Two boxed loudspeakers sound through slots in the belly of a robot, and this part holds them and leads the sound out. At their height the torso is an oval shell, 3 mm thick, about 143 mm from axis to side and 137 from axis to front on the outside. The speakers' axes point forward, 34 to each side of the middle; the slots lie within a 46 mm circle round each. A speaker is 64 wide, 54 high and 44 deep, weighs 125 g, and has two screw ears, at 26 to the robot's left and 21 up from its axis and diagonally opposite. Between it and the part goes a foam ring, 46 by 54 by 3, that seals when squeezed to 2. Nothing may come nearer than 50 to the torso's axis, nor lie more than 30 below or 50 above the speakers' axes. Each of 200 robots a year has one.

Sound that leaks back into the torso is lost, and makes the covers buzz. So each speaker gets its own closed duct to its slots.

The ducts are 46 mm inside, like the slots' circle and the foam ring, with 3 mm walls. Their front ends are cut to the torso's curve, with 0.2 mm left for adhesive, and these rims are the only joint with the shell. Sawn tubes would have to be fitted to that curve one by one, and 200 a year don't pay for a mould, so I sinter the part in PA12. Nobody sees it, so it stays as printed.

A flat baffle, 134 by 54 and 3 thick, joins the ducts. It stands 104 ahead of the axis, so the speakers end about 58 from it. Its lower edge is 27 below the speakers' axes, inside the 30 allowed.

Four 8 mm bosses stand 2 mm behind the baffle. The speakers' ears seat on them, so tightening the screws squeezes the foam to exactly 2. Pilot holes of 2.2 take self-tapping screws.

The model, in build123d:

```python
"""Speaker panel. A baffle for the speakers, with a duct from each to its grille; the ducts' rims are bonded into the torso's front.
Origin: on the torso's axis, 795 below the speakers' axes; z up, x to the robot's left, and the robot faces -y."""

import math
from bisect import bisect
from functools import cache
from build123d import *

SIDES = (-1, 1)
DOWN = (Align.CENTER, Align.CENTER, Align.MAX)
SHELL = 3
BOND = 0.1
PILOT = {2.2: 1.7, 2.9: 2.2}  # holes for screws that cut their own thread
FAN_Y = 138
FAN_Z = 303
TORSO = [(595, 111, 111), (630, 117, 117), (665, 127, 126), (707, 140, 137), (755, 147, 142), (805, 141, 135), (850, 125, 119), (882, 102, 96),
         (905, 83, 78), (940, 74, 69), (990, 87, 75), (1025, 105, 84), (1060, 126, 93), (1100, 146, 101), (1140, 157, 104), (1170, 152, 98),
         (1195, 132, 87), (1212, 101, 72), (1220, 70, 54), (1224, 40, 32)]  # (z, half width, half depth)
SPEAKER_X, SPEAKER_Y, SPEAKER_Z, SPEAKER_DUCT = 34, -104, 795, 46  # two boxed speakers face forward through the belly
SPEAKER_EARS = [(-26, -21), (26, 21)]
SPEAKER_SEAL = (54, 3)
SPEAKER_SQUEEZE = 1
BAFFLE = (134, 54)


def both(points):
    """Points on the +x side, and their mirror images."""
    return [(s * p[0], *p[1:]) for p in points for s in SIDES]


def meridian(points, wall=0):
    """A smooth line in XZ that rises through (r, z) points, moved toward -x by wall. It meets the axis square."""
    points = [Vector(r, 0, z) for r, z in points]
    ends = [(1, 0, 0), (-1, 0, 0)] if points[0].X == 0 else None
    draw = lambda through: Edge.make_three_point_arc(*through) if len(points) == 3 else Edge.make_spline(through, ends, scale=False)
    line, count = draw(points), 2 if len(points) == 3 else 40
    return draw([line @ (k / count) + (line % (k / count)).cross(Vector(0, 1, 0)) * wall for k in range(count + 1)]) if wall else line


def reach(line):
    """The x of a meridian as a function of z."""
    points = [line @ (k / 300) for k in range(301)]
    heights = [p.Z for p in points]

    def at(z):
        k = min(max(bisect(heights, z), 1), 300)
        a, b = points[k - 1], points[k]
        return a.X + (b.X - a.X) * (z - a.Z) / (b.Z - a.Z)
    return at


def lofted(rows, wall=0, full=2, span=None, count=24):
    """A smooth body along Z through rows (z, x0, x1, half depth), smaller by wall; full: 2 for ellipses, more for squarer sections."""
    lines = [meridian([(s * row[k], row[0]) for row in rows], wall) for s, k in ((-1, 1), (1, 2), (1, 3))]
    left, right, depth = map(reach, lines)
    low, high = span or (max((l @ 0).Z for l in lines), min((l @ 1).Z for l in lines))
    inside = [z for z in ((lines[1] @ (k / 600)).Z for k in range(601)) if low < z < high]
    heights = [low, *(inside[len(inside) * k // count] for k in range(1, count)), high]
    wires = []
    for z in heights:
        a, b, mid = (right(z) + left(z)) / 2, depth(z), (right(z) - left(z)) / 2
        turns = [(math.cos(k * math.pi / 12), math.sin(k * math.pi / 12)) for k in range(24)]
        points = [(c / (n := (abs(c) ** full + abs(s) ** full) ** (1 / full)), s / n) for c, s in turns]
        wires.append(Wire([Edge.make_spline([Vector(mid + a * c, b * s, z) for c, s in points], periodic=True, parameters=list(range(25)))]))
    return Solid.make_loft(wires)


def rod(d, start, end):
    way = Vector(end) - Vector(start)
    return Solid.make_cylinder(d / 2, way.length, Plane(start, z_dir=way))


def cut(*tools):
    add(list(tools), mode=Mode.SUBTRACT)


def keep(tool):
    add(tool, mode=Mode.INTERSECT)


def prism(plane, face, start, end):
    """A flat outline laid in the plane and drawn along its normal."""
    return Solid.extrude(plane.offset(start) * face, plane.z_dir * (end - start))


def oblong(w, h, at=(0, 0), radius=None):
    """A rectangle with round corners; with no radius given, a slot."""
    with BuildSketch() as sketch:
        with Locations(at):
            if radius:
                RectangleRounded(w, h, radius)
            else:
                SlotOverall(max(w, h), min(w, h), rotation=90 * (h > w))
    return sketch.face()


def holes(d, places, depth=None):
    """Holes at these places: through all, or flat ended along -z."""
    with Locations(*places):
        Cylinder(d / 2, depth or 4000, align=DOWN if depth else Align.CENTER, mode=Mode.SUBTRACT)


FAN_AT, BAFFLE_AT = (Plane((0, y, z), x_dir=(1, 0, 0), z_dir=(0, -1, 0)).location for y, z in ((FAN_Y, FAN_Z), (SPEAKER_Y, SPEAKER_Z)))  # z forward, y up
SPEAKERS = both([(SPEAKER_X, 0)])
SPEAKER_HOLES = [(x + u, v) for x, _ in SPEAKERS for u, v in SPEAKER_EARS]
SPEAKER_GAP = SPEAKER_SEAL[1] - SPEAKER_SQUEEZE


@cache
def trunk(wall=0):
    return lofted([(z, -a, a, b) for z, a, b in TORSO], wall, count=56)


ducts = lambda d, start=0: [BAFFLE_AT * rod(d, (*p, start), (*p, 60)) for p in SPEAKERS]
with BuildPart() as panel:
    add(ducts(SPEAKER_DUCT + 2 * SHELL))
    keep(trunk(SHELL + 2 * BOND))
    add(BAFFLE_AT * prism(Plane.XY, oblong(*BAFFLE, radius=6), 0, SHELL))
    add([BAFFLE_AT * rod(8, (*p, -SPEAKER_GAP), (*p, 8)) for p in SPEAKER_HOLES])
    cut(*ducts(SPEAKER_DUCT, -1))
    holes(PILOT[2.9], [BAFFLE_AT * Pos(p) for p in SPEAKER_HOLES])

result = panel.part
```
